An encoder sits at the rear of a robot joint but has to read the output at the front. A thin tube through the hollow motor shaft brings the angle back and keeps the wires off that shaft.

Measured from the output flange's outer face:

- Flange: bore 18, from 0 to 6.8. The tube turns with it and may not stand out of the face.
- Motor shaft: bore 21, from 7.4 to 122.4, at up to 3030 rpm.
- Encoder ring: bore 18, from 123.9. Its inner lip must rest on the tube's end at 132.8, and a key 2.95 wide and 1.7 long fixes its angle.
- Inside: a PTFE liner, 16 outside, pressed in.
- Load: only the drag of the ring's small bearing.
- 1000 pieces a year.

The load is next to nothing, so room decides. I turn the part from drawn 6061-T6 tube, 19 outside and 16 inside. That leaves 1 mm to the spinning shaft all round and takes the liner directly.

The front 7.0 mm is turned to 18.05, a press fit of 0.05 in the flange. Pressed against a flat anvil, it ends flush with the face. The flange's bore is only 6.8 long, so the 19 mm shoulder stays 0.2 clear of its inner face, and only the anvil stops the tube. A seat of just 6.8 would leave no gap: turned a little short, it would stop the tube before the anvil does, and the encoder ring would then sit that much too far back.

The last 10.4 mm is 17.95 across. The encoder ring slides on with 0.05 of play, which retaining compound fills. The wall is only 1 mm there, so a set screw would dent it. A notch 3 wide and 2 deep in one side of the end takes the key, with 0.3 left under it so that the lip seats first. The tube is 132.8 long, and that length alone sets the ring's height; nobody has to adjust it.

The model, in CadQuery:

```python
"""Large cable tube. Shields the wires from the motor shaft and brings the output's angle to the second encoder. It is pressed through the flange onto a flat anvil, so it ends flush; the front seat runs to z = -9.0, past the flange's inner face at z = -9.2.
z = 0 is the joint housing's front face, 16 mm behind the flange's outer face; the tube runs from z = -16 to 116.8."""

import cadquery as cq

BOND = 0.05
PRESS = 0.05
SEAM = 1
SOCKET_DEPTH = 15
SPLINE_Z = 4
NOSE_GAP = 0.6
SHOULDER_GAP = 0.2  # from the flange's inner face to the tube's shoulder, so that only the anvil stops the tube
BRIM_T = 3
ADAPTER_T = 5
SHAFT_SEAL_W = 4
WAVE_H = 1.6
CARRIER_SPIGOT = 2
RING_WEB = 1
RING_DISC = 2
RING_AIR = 0.5
SENSOR_T = 1
RING_GAP = 0.5
RING_LIP, KEY_W, KEY_DEPTH = 1, 3, 2  # the output ring's lip sits on the cable tube's end, and its key in a notch there
PILLAR = 25
BRIDGE_LIP = 0.8
BOARD_T = 1.6


class B6805:
    """The motor shaft's bearing."""
    w = 7


class B6705:
    """The output encoder ring's bearing."""
    w = 4


class ARM:
    """The sizes round the shaft."""
    bearing, tube_bearing = B6805, B6705
    tube_d, tube_bore, tube_seat = 19, 16, 18
    carrier_t = 6.5


class MOTOR_85:
    """The frameless motor."""
    winding = 5.5


class LARGE:
    """The joint module, with the heights that follow from its stack."""
    drive, motor = ARM, MOTOR_85
    spline_t, race_t, air, stack = 10, 21, 1.5, 23
    race_z = SPLINE_Z + spline_t
    adapter_z = race_z + race_t + BRIM_T
    web_z = adapter_z + ADAPTER_T
    stack_z = web_z + air + motor.winding
    stack_top = stack_z + stack
    carrier_z = stack_top + motor.winding + 1 + CARRIER_SPIGOT
    deck = carrier_z + drive.carrier_t


def outline(corners):
    """(radius, z) points of a turned profile from (diameter, z) corners; a third number chamfers that corner."""
    points = [cq.Vector(d / 2, z) for d, z, *_ in corners]
    out = []
    for k, (here, corner) in enumerate(zip(points, corners)):
        sides = (points[k - 1], points[(k + 1) % len(points)])
        out += [here + (side - here).normalized() * corner[2] for side in sides] if len(corner) > 2 else [here]
    return [(round(p.x, 4), round(p.y, 4)) for p in out]


def turned(corners):
    """Turned shape, revolved about Z."""
    return cq.Workplane("XZ").polyline(outline(corners)).close().revolve(360, (0, 0, 0), (0, 1, 0))


FLANGE_Z = -SEAM - SOCKET_DEPTH


def front_bearing_z(drive):
    return SPLINE_Z - drive.bearing.w


def nose_z(drive):
    """The motor shaft's front end, and the floor of the seal that runs on it."""
    return front_bearing_z(drive) - WAVE_H - SHAFT_SEAL_W


READER_Z = PILLAR - BOARD_T
RING_TOP = READER_Z - SENSOR_T - RING_GAP
WEB_TOP = RING_TOP - RING_DISC - RING_AIR
SHAFT_TOP = WEB_TOP - RING_WEB
TUBE_BEARING_Z = PILLAR + BRIDGE_LIP


def ring_seat_z(drive):
    return TUBE_BEARING_Z + drive.tube_bearing.w - RING_LIP


def cable_tube_top(m):
    return m.deck + ring_seat_z(m.drive)


def cable_tube_corners(m):
    d, seat, bore = m.drive.tube_d, m.drive.tube_seat, m.drive.tube_bore
    shoulder, ring_z, top = nose_z(m.drive) - NOSE_GAP + SHOULDER_GAP, m.deck + SHAFT_TOP, cable_tube_top(m)
    return [(bore, FLANGE_Z, 0.2), (seat + PRESS, FLANGE_Z, 0.3), (seat + PRESS, shoulder), (d, shoulder), (d, ring_z), (seat - BOND, ring_z), (seat - BOND, top, 0.2), (bore, top)]


m = LARGE

notch = (
    cq.Workplane("XY")
    .box(m.drive.tube_d, KEY_W, KEY_DEPTH, centered=(False, True, False))
    .translate((0, 0, cable_tube_top(m) - KEY_DEPTH))
)
tube = turned(cable_tube_corners(m)).cut(notch)

result = tube
```
